Root fitting of a folding drone arm, 40,000 a year; one part serves left and right arms, turned over. Datum: arm axis, x outward from the hinge seam, y toward the fold, z along the pin.

- Pin, 6 mm, at x −15, y 10, in two friction bushes 8 × 5 mm. Fork cheeks at z ±12. The arm folds 104°.
- The fork's half ring fills the side y < 0 up to x 11. A locking sleeve wedges over both halves on a cone: 33.4 mm at x 0, narrowing 5° a side to x 15. Its 3 mm key runs where the halves meet.
- Carbon tube, bore 25 mm, bonded from x 15. A 3 mm pin at x 46.5 sets its angle: 20, 160, 187 or 353° from −z toward +y, one for each arm.
- A 7 mm harness passes beside the pin.

Full thrust gives 24.5 N m of lift bending at the pin. Rain gets in.

Lift bending reaches the pin as a push and a pull on the two bushes. They sit 17.6 mm apart, so each sees up to 1.4 kN if the sleeve takes nothing. I give each a lug 6 mm thick and 13 mm wide. Beside the 8 mm bore that leaves 30 mm², or 46 MPa, which A380 stands. Between the lugs is an 11.5 mm gap for the harness.

The part is die-cast along the arm. The bush bores are reamed. Cone and spigot are turned, because the sleeve must wedge without play and the tube needs an even 0.1 mm of glue. The spigot is 24.8 mm across and 35 mm long, hollow for the leads, with 2.1 mm of wall at its tip.

Key slots above and below, and four pin holes, let one casting serve all arms. The knuckle is 23.6 mm high, 0.2 mm clear of each cheek. Paint alone doesn't protect it from rain: bores, cone and spigot must stay free of it, and wet aluminium corrodes fast against the carbon tube. Before it is made, the finish must change: a trivalent chromium conversion coat all over after machining, then paint with those seats masked. Glass beads of 0.07 mm in the glue keep the spigot off the carbon, and the glue must also cover the shoulder at x 15, where the tube's cut end would touch, cover the spigot's end and seal the 3 mm pin.

The model, in CadQuery:

```python
"""Tongue."""

import math
import cadquery as cq

GLUE = 0.2  # on the diameter of a bonded seat
LEAD_IN = 0.4  # chamfer of a seat
SPRING_PIN_D = 3
FRONT_ARM = dict(roll=-15)
REAR_ARM = dict(roll=12)
ARM_BORE = 25
ARM_START = 15
PIN_X = -15
PIN_Y = 10
CHEEK_Z = 12
KNUCKLE_R, KNUCKLE_T, KNUCKLE_PLAY, BUSH_D = 6.5, 6, 0.2, 8
BARREL_D = 33.4
BARREL_BORE = 20
NOSE_RING = 11
SPIGOT_END = 50
LOCK_CONE = 5
CROSS_PIN_X = 46.5
KEY_W = 3
KEY_R = 14.1
MOTOR_CANT = 5

KIND = (FRONT_ARM, FRONT_ARM, REAR_ARM, REAR_ARM)
HAND = (1, -1, -1, 1)
SPIGOT_D, BUSH_Z, CONE_START = ARM_BORE - GLUE, CHEEK_Z - KNUCKLE_PLAY, 0.6


def tan(degrees):
    return math.tan(math.radians(degrees))


def turned(profile):
    """A solid of revolution about x from (x, radius) corners."""
    return cq.Workplane("XY").polyline(profile).close().revolve(360, (0, 0, 0), (1, 0, 0))


def flared(w, h, at, length, draft):
    """A rectangle across x, centred at a place, that widens by the draft along its length."""
    grow = 2 * abs(length) * tan(draft)
    return (
        cq.Workplane("YZ", origin=at)
        .rect(w, h)
        .workplane(offset=length)
        .rect(w + grow, h + grow)
        .loft(ruled=True)
    )


def cone_r(x):
    """The cone that the two half rings make together."""
    return BARREL_D / 2 - x * tan(LOCK_CONE)


def key_slot(s):
    """Above (1) or below (-1), where the half rings meet. The sleeve's key runs in the lower one."""
    return flared(KEY_W + 0.4, 8, (0, 0, s * (KEY_R + 3.7)), ARM_START + 1, 0.8)


def tongue_notch():
    """The room of the fork's half ring."""
    return (
        cq.Workplane("XY")
        .polyline([(-30, -30), (NOSE_RING + 0.1, -30), (NOSE_RING + 0.1, -0.1), (-30, 0.6)])
        .close()
        .extrude(30, both=True)
    )


top, face = BUSH_Z, CONE_START
bore_r = (BARREL_BORE + 0.6) / 2

tongue = turned([
    (face, bore_r - (SPIGOT_END - face) * tan(1.2)),
    (face, cone_r(face)),
    (ARM_START, cone_r(ARM_START)),
    (ARM_START, SPIGOT_D / 2),
    (SPIGOT_END - LEAD_IN, SPIGOT_D / 2),
    (SPIGOT_END, SPIGOT_D / 2 - LEAD_IN),
    (SPIGOT_END, bore_r),
])
tongue = tongue.cut(tongue_notch())
for s in (1, -1):
    tongue = tongue.cut(cq.Workplane("XY").box(4, 40, 20).translate((1, 0, s * (top + 10.1))))  # swings past the cheeks
    tongue = tongue.cut(key_slot(s))  # it is turned over for the other hand

knuckle = (
    cq.Workplane("XY", origin=(0, 0, -20))
    .polyline([
        (PIN_X - KNUCKLE_R, PIN_Y - KNUCKLE_R + 0.15),
        (face, PIN_Y - KNUCKLE_R - 0.2),
        (face, PIN_Y + KNUCKLE_R + 0.15),
        (PIN_X - KNUCKLE_R, PIN_Y + KNUCKLE_R - 0.1),
    ])
    .close()
    .extrude(40)
    .edges("|Z and <X")
    .fillet(KNUCKLE_R - 0.3)
)
cheeks = (
    cq.Workplane("XZ")
    .polyline([(-30, 0.2 - top), (face - 0.8, -0.1 - top), (face - 0.8, top + 0.1), (-30, top - 0.2)])
    .close()
    .extrude(30, both=True)
)
tongue = tongue.union(knuckle.intersect(cheeks))

root_y0, root_y1 = PIN_Y - KNUCKLE_R - 0.2, PIN_Y + KNUCKLE_R + 0.14
root = (
    cq.Workplane("XY")
    .box(1, root_y1 - root_y0, 2 * (top + 0.1))
    .translate((face - 0.5, (root_y0 + root_y1) / 2, 0))
)
lock_cone = turned([(-1, 0), (-1, cone_r(-1)), (ARM_START, cone_r(ARM_START)), (ARM_START, 0)])
tongue = tongue.union(root.intersect(lock_cone))

slot_y0, slot_y1 = -5, PIN_Y + KNUCKLE_R - 2.2
tongue = tongue.cut(
    flared(slot_y1 - slot_y0, 2 * (top - KNUCKLE_T - 0.05), (face, (slot_y0 + slot_y1) / 2, 0), -30 - face, 0.6)
)
tongue = tongue.cut(cq.Workplane("YZ", origin=(-0.2, 0, 0)).circle((BARREL_BORE - 1.4) / 2).extrude(face + 0.2))

# the bush's bore, countersunk from both cheeks
bush = cq.Workplane("XY", origin=(PIN_X, PIN_Y, -BUSH_Z - 1)).circle(BUSH_D / 2).extrude(2 * BUSH_Z + 2)
sink_r = BUSH_D / 2 + 0.4
for s in (1, -1):
    sink = cq.Solid.makeCone(sink_r, sink_r - 0.5, 0.5, cq.Vector(PIN_X, PIN_Y, s * BUSH_Z), cq.Vector(0, 0, -s))
    bush = bush.union(cq.Workplane(obj=sink))
tongue = tongue.cut(bush)

# one for each arm sets its motor's cant
for a, h in zip(KIND, HAND):
    cross_pin = (
        cq.Workplane("XY", origin=(CROSS_PIN_X, 0, SPIGOT_D / 2))
        .circle(SPRING_PIN_D / 2)
        .extrude(-3)
        .rotate((0, 0, 0), (1, 0, 0), 90 + 90 * h + h * (MOTOR_CANT - a["roll"]))
    )
    tongue = tongue.cut(cross_pin)

result = tongue
```
